- Carries 630 A, and 20 kA for 4 s, through an insulating bushing in a breaker's lid.
- Heights are from the foot of the bushing's silicone jacket, in mm.
- Top: the line side needs an M20 stud from 208 to 265. A line may pull 500 N sideways at its tip.
- Middle: epoxy is cast round it from -272 to 204. The resin is 38 across at its slimmest and must stay at least 6 thick.
- Bottom: a flat copper plate stands 8.5 from the axis and takes two M8 bolts, at -294 and -314. Shims of 0.3 to 2.7 fill the gap. The plate's height must be adjustable by ±2.
- 9,000 a year.

Current and a long slim shape call for drawn copper bar, turned in one length of 599 mm with no joint inside the resin.

The M20 thread is the smallest round section: 245 mm² carries 630 A at 2.6 A/mm². A 500 N pull at its tip, 57 mm above the shoulder, bends the thread's root with about 60 MPa. Below it the bar is 24 mm, or 452 mm², and leaves 7 mm of resin at the slimmest place.

The lower 58 mm are milled on both sides to a spade 14 mm thick. Its face lies 7 mm from the axis, so the nominal gap to the plate is 1.5 mm, in the middle of the shims' range. The flat opposite seats the bolts.

Two slots, 9 × 12 mm, run along the stud. An M8 bolt can shift 2 mm up or down in them, so the plate is bolted on without strain.

The model, in CadQuery:

```python
"""Bushing stud."""

import cadquery as cq

JACKET_H = 208
STUD_D, STUD_TOP, STUD_END, SPADE_T, SPADE_TOP = 24, 265, -334, 14, -276
SPADE_HOLES, SPADE_SLOT = (-294, -314), (12, 9)  # the slots let the copper plate be set 2 up or down


def stud_blank():
    edge = 0.5
    return (
        cq.Workplane("XY", origin=(0, 0, STUD_END))
        .circle(STUD_D / 2)
        .extrude(JACKET_H - STUD_END)
        .faces(">Z")
        .workplane()
        .circle(20 / 2)  # M20 terminal stem
        .extrude(STUD_TOP - JACKET_H)
        .faces("<Z or >Z")
        .edges()
        .chamfer(edge)
    )


spade_sides = (
    cq.Workplane("XY", origin=(0, 0, STUD_END))
    .pushPoints([(s * (SPADE_T / 2 + 5), 0) for s in (-1, 1)])
    .rect(10, STUD_D)
    .extrude(SPADE_TOP - STUD_END)
)
spade_slots = (
    cq.Workplane("YZ")
    .pushPoints([(0, z) for z in SPADE_HOLES])
    .slot2D(*SPADE_SLOT, angle=90)
    .extrude(SPADE_T, both=True)
)

result = stud_blank().cut(spade_sides).cut(spade_slots)
```
